This piece carries a robot's wrist from the reducer that rolls it, with the wrist's leads lying inside in loose turns 60 mm across. Measured along the axis from the reducer's output face, it meets there a 118 mm output with eight M5 threads on 108 mm and a 5 mm dowel at radius 54, over which lies a 3 mm thick flange of the same diameter; round that joint it holds a ring of 124 mm bore, from −5 to 7 mm, on which a seal runs; and at 392 mm it meets the wrist, with an 80 mm bore 6 mm deep, eight M5 threads on 99 mm and a 4 mm dowel. Bending at the reducer is 160 N m at rest and 500 N m in an emergency stop, torsion is up to 90 N m, and 50 are made a year.

The forearm must be light and hollow, with a flange at each end for screws that go in from outside. A tapered tube in A356, sand cast round one core and heat-treated to T6, gives that in one piece.

The tube tapers from 94 to 84 mm outside, with walls of 7 to 8 mm. At the large end the section modulus is π(94⁴ − 80⁴)/(32×94) = 38,800 mm³, so 500 N m gives 13 MPa. The wall is set by casting and stiffness, not strength. The bore stays at least 68 mm wide, so the 60 mm turns of the leads lie free.

The large flange is 130 mm wide. A 118 mm recess drops over the reducer's output and the thin flange, and centres on them. Its rim, turned to 124 mm, carries the seal ring against a shoulder. The wrist flange is 112 mm wide and 10 mm thick, with a 5 mm long spigot.

The recess and the spigot centre the joints, so both dowels enter radial slots and only fix the angle.

The model, in build123d:

```python
"""Forearm."""

import math
from dataclasses import dataclass
from functools import cache
from build123d import *

FOREARM_L = 820  # J3 to the wrist centre
LEAD = 0.5  # lead-in chamfer of seats and spigots
FIT = 0.04  # a spigot is so much under its seat
SLOT_FIT, SLOT_TRAVEL = 0.02, 1.5  # a dowel's slot is so much wider and longer than the dowel
ZERO_D = 4  # holes for the mastering gauge
J4_SEAT_X = 162
SEAL_RING_BORE = 124
SEAL_RING_Z = (-5, 7)
FOREARM_D, FOREARM_FLANGE_D = (94, 84), (130, 112)
WRIST_BACK_X = -242
PITCH = {2: 0.4, 3: 0.5, 4: 0.7, 5: 0.8, 6: 1, 8: 1.25, 10: 1.5, 12: 1.75, 16: 2, 20: 2.5}
CLEARANCE = {2: 2.4, 3: 3.4, 4: 4.5, 5: 5.5, 6: 6.6, 8: 9, 10: 11, 12: 13.5, 16: 18, 20: 22}
DOWEL_L = {3: 8, 4: 12, 5: 16, 8: 16}  # ISO 2338


@dataclass(frozen=True)
class Reducer:
    """A bought reducer with its output bearing. z = 0 is the back of its flange, and the output looks to +z."""

    name: str
    ratio: float
    flange: tuple  # diameter, thickness
    spigot: tuple  # diameter, length behind the flange, height of the nose
    bolts: tuple  # circle, count, thread
    output: tuple  # diameter, height, neck's diameter
    output_bolts: tuple  # circle, count, thread, depth
    drive: tuple  # the input's diameter, and its length behind the flange
    hollow: float
    grams: tuple  # case, output, input
    dowel: int  # on the output's bolt circle, at +x
    cord: int = 0  # of the O-ring on its spigot


J4_GEAR = Reducer("hollow strain wave reducer, size 32, 50:1, with crossed roller bearing", 50, (142, 10), (116, 22, 10), (130, 12, 5), (118, 24, 96), (108, 8, 5, 13), (60, 34), 28, (1250, 2150, 750), 5)
WAY = {"+X": Vector(1, 0, 0), "-X": Vector(-1, 0, 0), "+Y": Vector(0, 1, 0), "-Y": Vector(0, -1, 0), "+Z": Vector(0, 0, 1), "-Z": Vector(0, 0, -1)}


def facing(way, at=(0, 0, 0)):
    """The plane through a point that looks along one of the six ways. Its x is X, or Y on a face that looks along X."""
    return Plane(at, x_dir=(0, 1, 0) if "X" in way else (1, 0, 0), z_dir=WAY[way])


def polar(r, degrees):
    return r * math.cos(math.radians(degrees)), r * math.sin(math.radians(degrees))


def circle_of(d, count, start=None):
    """A bolt circle; it straddles the x axis unless a start angle is given."""
    return [polar(d / 2, (180 / count if start is None else start) + 360 * k / count) for k in range(count)]


def outline(points, plane=Plane.XY):
    """A sketch through points (x, y), or (x, y, radius) where the corner is rounded."""
    flat = [p[:2] for p in points]
    clockwise = sum(a[0] * b[1] - a[1] * b[0] for a, b in zip(flat, flat[1:] + flat[:1])) < 0
    with BuildSketch(plane) as sketch:
        Polygon(*(flat[::-1] if clockwise else flat), align=None)
        for x, y, radius in (p for p in points if len(p) == 3):
            fillet(sketch.vertices().sort_by_distance((x, y, 0))[0], radius)
    return sketch.sketch


def turned(profile, plane=Plane.XY):
    """The solid of a profile (radius, height) about a plane's normal."""
    profile = [p for p, before in zip(profile, profile[-1:] + profile) if p[:2] != before[:2]]
    return Solid.revolve(outline(profile, Plane.XZ).face(), 360, Axis.Z).moved(plane.location)


@dataclass
class Holes:
    """A pattern of holes in a face: "drill", "ream", "tap" (blind), "tap through", "counterbore" or "sink" (a blind drilling).
    countersink: the mouth of a drilled hole. run_out: how much deeper than the reamer the drill goes."""

    way: str
    at: tuple
    points: list
    d: float
    depth: float
    kind: str = "drill"
    countersink: float = 0
    run_out: float = 1

    def mouths(self):
        return [facing(self.way, self.at).from_local_coords(p) for p in self.points]

    def drilled(self):
        """The drill's diameter, and the depth to which it cuts in full."""
        if self.kind.startswith("tap"):
            return round(self.d - PITCH[self.d] + 0.01, 1), self.depth + 2 * PITCH[self.d] * (self.kind == "tap")
        return (self.d - 0.2, self.depth + self.run_out) if self.kind == "ream" else (self.d, self.depth)

    def cutters(self):
        d, depth = self.drilled()
        point = d / 2 * math.tan(math.radians({"tap": 20, "ream": 20, "sink": 31}.get(self.kind, 0)))
        mouth = (self.countersink or self.d) / 2
        hole = turned([(0, 0), (0, -depth - point), (d / 2, -depth), (d / 2, -self.depth), (self.d / 2, -self.depth), (self.d / 2, 0)] if point else [(0, 0), (0, -depth), (self.d / 2, -depth), (self.d / 2, self.d / 2 - mouth), (mouth, 0)])
        return [hole.moved(facing(self.way, p).location) for p in self.mouths()]

    def threads(self):
        return [{"male": False, "d": self.d, "pitch": PITCH[self.d], "from": list(p), "to": list(p - WAY[self.way] * self.depth)} for p in self.mouths()]


@dataclass
class Slot:
    """A dowel's slot, from its mouth inward. It points at the spigot or the other dowel that centres the piece,
    so it clocks the piece and takes up the scatter of their distance"""

    way: str
    at: tuple
    toward: tuple
    d: float
    depth: float

    def along(self):
        return (Vector(self.toward) - Vector(self.at)).normalized()

    def cutters(self):
        with BuildSketch(Plane(self.at, x_dir=self.along(), z_dir=WAY[self.way])) as mouth:
            SlotCenterToCenter(SLOT_TRAVEL, self.d + SLOT_FIT)
        return [Solid.extrude(mouth.sketch.face(), WAY[self.way] * -self.depth)]


def machine(features):
    """Cuts a table of features out of the part that is being built."""
    for feature in features.values():
        add(feature.cutters(), mode=Mode.SUBTRACT)


def output_holes(gear, way, at, depth):
    """Clearance holes over a reducer's output."""
    return Holes(way, at, circle_of(*gear.output_bolts[:2]), CLEARANCE[gear.output_bolts[2]], depth)


def dowel_holes(way, at, points, d, through=0):
    """Reamed holes for half a dowel each, or through a plate of the thickness given"""
    return Holes(way, at, points, d, (through or DOWEL_L[d] / 2) + 0.5, "ream")


def radial_slot(hole):
    """What slips over the one dowel beside a spigot."""
    return Slot(hole.way, hole.mouths()[0], hole.at, hole.d, hole.depth)


def output_dowel(gear, way, at, through=0):
    """The hole that clocks a link to its reducer."""
    return dowel_holes(way, at, [(gear.output_bolts[0] / 2, 0)], gear.dowel, through)


def zero_hole(way, at, depth=7):
    """Each joint has one on either side; at zero the two lie parallel and take the pins of the mastering gauge."""
    return Holes(way, at, [(0, 0)], ZERO_D, depth, "ream", run_out=0)


TUBE_L = FOREARM_L + WRIST_BACK_X - J4_SEAT_X - J4_GEAR.output[1]
FOREARM_FLANGE_T, FOREARM_SPIGOT = (17, 10), (80, 5)
GUARD_FLANGE_T, WRIST_CIRCLE = 3, 99  # the guard tube's flange lies between the reducer and the forearm
WRIST_DOWEL = [(WRIST_CIRCLE / 2, 0)]
FOREARM_CUTS = {
    "J4 bolts": output_holes(J4_GEAR, "-Z", (0, 0, GUARD_FLANGE_T), FOREARM_FLANGE_T[0] - GUARD_FLANGE_T),
    "J4 dowel slot": radial_slot(output_dowel(J4_GEAR, "-Z", (0, 0, GUARD_FLANGE_T))),
    "wrist bolts": Holes("+Z", (0, 0, TUBE_L), circle_of(WRIST_CIRCLE, 8), CLEARANCE[5], FOREARM_FLANGE_T[1]),
    "wrist dowel slot": radial_slot(dowel_holes("+Z", (0, 0, TUBE_L), WRIST_DOWEL, 4, FOREARM_FLANGE_T[1])),
    "J4 zero": zero_hole("+X", (FOREARM_FLANGE_D[0] / 2, 0, 12), 5),
}


@cache
def forearm_skin():
    """A tapered tube with a flange at each end."""
    (r0, r1), (f0, f1) = (d / 2 for d in FOREARM_D), (d / 2 + 2 for d in FOREARM_FLANGE_D)
    z0, z1 = FOREARM_FLANGE_T[0], TUBE_L - FOREARM_FLANGE_T[1]
    with BuildPart() as forearm:
        add(turned([(0, -10), (f0, -5), (f0, z0 + 1), (r0 + 1, z0 + 3), (r0 + 1, z0 + 8), (r0, z0 + 12), (r1, z1 - 12), (r1 + 1, z1 - 8), (r1 + 1, z1 - 3), (f1, z1 - 1), (f1, TUBE_L + 5), (0, TUBE_L + 10)]))
    return forearm.part


@cache
def forearm_cores():
    with BuildPart() as room:
        add(turned([(0, -54), (40, -50), (40, 30), (34, TUBE_L - 20), (34, TUBE_L + 50), (0, TUBE_L + 54)]))
    return [room.part]


def point(frame, at=(0, 0, 0)):
    return [round(v, 4) for v in (frame * Pos(*at)).position]


(r0, r1), (f0, f1) = (d / 2 + 1.5 for d in FOREARM_D), (d / 2 for d in FOREARM_FLANGE_D)
z0, z1, recess, spigot, end = FOREARM_FLANGE_T[0], TUBE_L - FOREARM_FLANGE_T[1], J4_GEAR.output[0] / 2, (FOREARM_SPIGOT[0] - FIT) / 2, TUBE_L + FOREARM_SPIGOT[1]
seat = SEAL_RING_BORE / 2
with BuildPart() as forearm:
    add(forearm_skin())
    add(forearm_cores(), mode=Mode.SUBTRACT)
    add(turned([(0, GUARD_FLANGE_T), (recess, GUARD_FLANGE_T), (recess, LEAD - 3), (recess + LEAD, -3), (seat - LEAD, -3), (seat, LEAD - 3), (seat, SEAL_RING_Z[1]), (f0, SEAL_RING_Z[1]), (f0, z0), (r0, z0), (r0, z0 + 20), (r1, z1 - 20), (r1, z1), (f1, z1), (f1, TUBE_L), (spigot, TUBE_L), (spigot, end - LEAD), (spigot - LEAD, end), (0, end)]), mode=Mode.INTERSECT)
    machine(FOREARM_CUTS)

result = forearm.part
```
